- The pinion that drives the output wheel of a servo; the hardest-loaded small gear in it.
- It runs on a fixed, hardened pin 2.49 across, between a shim (height 0) and a bush face at 8.8, with 0.2 of float.
- Output wheel: 43 teeth, module 0.4, 25 degrees, shift -0.6, at 11.2 centres, from 0 to 5.2. The ratio is 43:13.
- A wheel 3 thick must be fixed to it from 5.5 to 8.5, clear of the output wheel, and drives it with 1.23 N m.
- Worst load, at stall: 456 N along the teeth, and about 630 N on the pin with the other mesh added. Up to 245 rpm.
- Grease, shock loads, 3,000 a year.

456 N on a 13-tooth gear calls for hard, tough teeth: 420 stainless at 54 HRC, hobbed soft and ground after hardening. The teeth are shifted 0.6 outward, which thickens their roots and makes them 6.36 across.

It is 8.6 long, to leave 0.2 of float. The lower 5.5 keeps full teeth for the output wheel. Over the other 3.1 they are shortened to 5.8, and this stub keys into a toothed hole in the wheel. The step between the two is the wheel's stop, 0.3 above the output wheel. The stub is 0.1 longer than the wheel is thick, so the pinion's own end runs on the bush.

The bore is 2.53 and goes right through, reamed before hardening. Its 0.04 of play allows for hardening and for the squeeze of the press. Over the full length, 630 N spreads to about 30 MPa on the pin. Between bore and tooth root 1.07 of steel remains. Both ends are countersunk so that they slip over the pin.

CAD program (CadQuery, mm):

```python
"""Third pinion, drawn upside down: z = 0 is the stub's end, at the bush; z = 8.6 is the end on the shim."""

import math
import cadquery as cq

DECK_Z = 26
ROOF_Z = 38.4
STAGES = [(0.3, 7, 46, 0.6), (0.3, 13, 49, 0.7), (0.3, 11, 51, 0.5), (0.4, 13, 43, 0.6)]
PINION_ADDENDA = (0.8, 0.9, 0.85, 0.85)
PRESSURE_ANGLES, BACKLASHES = (20, 20, 25, 25), (0.015, 0.015, 0.015, 0.01)  # degrees; mm a gear


def gear(stage, teeth, shift, addendum):
    """The sizes that a hob is set to, with the tip and root diameters."""
    module = STAGES[stage][0]
    return {"module": module, "teeth": teeth, "shift": shift, "pressure_angle": PRESSURE_ANGLES[stage], "backlash": BACKLASHES[stage],
            "tip": module * (teeth + 2 * (addendum + shift)), "root": module * (teeth + 2 * (shift - 1.25))}


THIRD_PINION = gear(3, STAGES[3][1], STAGES[3][3], PINION_ADDENDA[3])
RUNNING = 0.04
BREAK, END_FLOAT, GEAR_GAP, STUB_LEAD = 0.1, 0.2, 0.3, 0.15  # edge break, axial play, room between gears, lead-in of stubs and bores
PIN_D = 2.49
PIN_BORE = PIN_D + RUNNING  # reamed before hardening, as no wheel enters it; pressing the wheel on takes 0.005 of the play
BUSH_PROUD = 0.2
FIRST_FACE = 1
SECOND_FACE = 1.5
THIRD_FACE = 3
THIRD_STUB_D = 5.8
FIRST_Z = DECK_Z + GEAR_GAP
SECOND_Z = FIRST_Z + FIRST_FACE + GEAR_GAP
THIRD_Z = SECOND_Z + SECOND_FACE + GEAR_GAP
TOP_BUSH_Z = ROOF_Z - BUSH_PROUD
GEAR_TOP = TOP_BUSH_Z - END_FLOAT
THIRD_L, THIRD_STUB_L = GEAR_TOP - THIRD_Z, THIRD_FACE + BREAK


def polar(r, angle):
    return r * math.cos(angle), r * math.sin(angle)


def tooth_flank(g, tip):
    """Radius and half angle of an involute tooth, from where the hob's fillet ends to the diameter tip."""
    m, z, alpha = g["module"], g["teeth"], math.radians(g["pressure_angle"])
    base = m * z / 2 * math.cos(alpha)
    half = (m * (math.pi / 2 + 2 * g["shift"] * math.tan(alpha)) - g["backlash"]) / (m * z) + math.tan(alpha) - alpha
    start = math.hypot(base, m * z / 2 * math.sin(alpha) - m * (1 - g["shift"]) / math.sin(alpha))
    radii = [start + (tip / 2 - start) * f for f in (0, 0.4, 1)]
    return [(r, half - math.tan(math.acos(base / r)) + math.acos(base / r)) for r in radii]


def teeth_outline(g):
    """All teeth of a gear, the first along x."""
    pitch = 2 * math.pi / g["teeth"]
    (foot_r, foot), (mid_r, mid), (tip_r, top) = tooth_flank(g, g["tip"])
    outline = cq.Workplane("XY").moveTo(*polar(foot_r, -foot))
    for k in range(g["teeth"]):
        at = k * pitch
        outline = (
            outline
            .threePointArc(polar(mid_r, at - mid), polar(tip_r, at - top))
            .threePointArc(polar(tip_r, at), polar(tip_r, at + top))
            .threePointArc(polar(mid_r, at + mid), polar(foot_r, at + foot))
            .threePointArc(polar(g["root"] / 2, at + pitch / 2), polar(foot_r, at + pitch - foot))
        )
    return outline.close()


g = THIRD_PINION
length = THIRD_L
stub_d = THIRD_STUB_D
stub_l = THIRD_STUB_L

# Bored blank: the stub shortens the teeth, the rest stands clear of their tips
blank = (
    cq.Workplane("XZ")
    .polyline([
        (PIN_BORE / 2 + STUB_LEAD, 0),
        (stub_d / 2 - STUB_LEAD, 0),
        (stub_d / 2, STUB_LEAD),
        (stub_d / 2, stub_l),
        (g["tip"], stub_l),
        (g["tip"], length),
        (PIN_BORE / 2 + STUB_LEAD, length),
        (PIN_BORE / 2, length - STUB_LEAD),
        (PIN_BORE / 2, STUB_LEAD),
    ])
    .close()
    .revolve(360, (0, 0), (0, 1))
)

result = teeth_outline(g).extrude(length).intersect(blank)
```
